- Covers the milled flat on a round monitor mast with a dark, wipeable face.
- The mast is 57.15 mm across. The flat lies 19 mm from its axis, so it is 42.7 mm wide.
- Heights count from the top of the mast's foot. The flat starts there and ends under a half-round shoulder of 22 mm radius, whose highest point is at 429.5 mm.
- At the shoulder, the mast's round surface stands up to 9.6 mm above the flat.
- A small trim piece will later stand on the foot against the lower end of this face.
- It carries nothing, but is touched and wiped with disinfectant every day.
- 60 pieces a year.

A flat cover without load can be cut from sheet. I take ABS coloured right through: scratches do not show a second colour, and there is no paint to wear off. A router cuts the whole outline, so no mould or die is needed. A laser would melt the edge, and ABS gives off hydrogen cyanide when it burns.

The strip is 41 mm wide, which leaves 0.8 mm of the flat on each side and keeps its back from overhanging the flat. Its top is a half-round of 20.5 mm radius on the shoulder's centre, with an even 1.5 mm gap. The lower end starts 0.5 mm above the foot, so it never stands on it, and the top is at 428 mm.

At 2 mm thick it is stiff enough to lie straight when bonded, and at the top of the shoulder it stays 7.6 mm below the mast's round surface. Along the straight sides its outer edges stand 0.8 mm outside the mast's round, where hands and cloths meet them, so they are scraped smooth after cutting. There are no holes; adhesive over the full back holds it and leaves no screw heads to clean.

CAD program (OpenSCAD, mm):

```openscad
// Mast strip, lying on its back. y is the height above the floor; the top of the mast's foot is at y = 749.

$fn = 96;

foot_top = 749;
mast_strip = [41, 1177];
strip_t = 2;

module arch(width, start, end) {
    translate([-width / 2, start])
        square([width, end - width / 2 - start]);
    translate([0, end - width / 2])
        circle(width / 2);
}

linear_extrude(strip_t)
    arch(mast_strip[0], foot_top + 0.5, mast_strip[1]);
```
